In a transformer's oil gauge, a float's 3 mm stem carries a marker that must fill the windows while the oil is in order and leave them when it is lost. From the marker's underside at normal level, the windows reach from 8 to 35 mm up, the stem ends 10 mm up, and a stop lies 35 mm below; the marker moves 6 mm either way with temperature, and may rise 15 mm, inside a glass tube of 35 mm bore that is free to 89 mm. The float can spare 10 g, gas must pass, oil may drip in from above, and 500 are needed a year.

The window is 27 mm high and the level drifts 6 mm each way, so the marker must be at least 39 mm high. I make it 42 mm: at normal level it overlaps the window by 8 mm below and 7 mm above, so it still overlaps the upper edge by 1 mm when the level is 6 mm low. When it sinks 35 mm, its top stops 1 mm below the windows; a marker of 44 mm would still show 1 mm there with the oil lost.

Weight decides the rest. A thin cup, 30 mm across with 1.2 mm walls, weighs about 6 g in PA6; in aluminium it would be about 14 g, too much for the float. The 30 mm leave 2.5 mm to the glass all round, so that it doesn't drag and gas can pass.

A hub 10 mm high, with a 3.2 mm hole, takes the stem's end and glue. Five 6 mm holes in the floor let oil drip out of the cup. It is injection moulded, open at the top, with 1° of draft and small radii at the floor, so that it leaves its core cleanly.

The model, in OpenSCAD:

```openscad
// Level indicator. A thin cup, open at the top, that shows in the windows.

$fn = 96;

FLOAT_D = 30;
STEM_SEAT_D = 3.2;
INDICATOR_H = 42;  // fills the windows at normal level, and sinks clear of them
STEM_GRIP = 20;
INDICATOR_WALL = 1.2;
INDICATOR_HUB_D = 6;
INDICATOR_PORTS = 5;
INDICATOR_PORT_D = 6;
INDICATOR_PORT_CIRCLE = 17;
DRAFT = 1;  // of the moulded pieces
MOULD_R = 0.6;
eps = 0.01;

function drafted(r, h) = r - h * tan(DRAFT);

// Half section of the cup and its hub, around the stem seat
module indicator_section() {
    hub_r = INDICATOR_HUB_D / 2;
    cup_r = FLOAT_D / 2 - INDICATOR_WALL;

    // Round the inner corners at the floor
    offset(r = -MOULD_R) offset(delta = MOULD_R)
        polygon([
            [STEM_SEAT_D / 2, 0],
            [drafted(FLOAT_D / 2, INDICATOR_H), 0],
            [FLOAT_D / 2, INDICATOR_H],
            [cup_r, INDICATOR_H],
            [drafted(cup_r, INDICATOR_H - INDICATOR_WALL), INDICATOR_WALL],
            [drafted(hub_r, INDICATOR_WALL), INDICATOR_WALL],
            [drafted(hub_r, STEM_GRIP / 2), STEM_GRIP / 2],
            [STEM_SEAT_D / 2, STEM_GRIP / 2]
        ]);
}

difference() {
    rotate_extrude() indicator_section();

    // Ports through the floor
    for (i = [0 : INDICATOR_PORTS - 1])
        rotate([0, 0, i * 360 / INDICATOR_PORTS])
            translate([INDICATOR_PORT_CIRCLE / 2, 0, -eps])
                cylinder(d = INDICATOR_PORT_D, h = INDICATOR_WALL + 2 * eps);
}
```
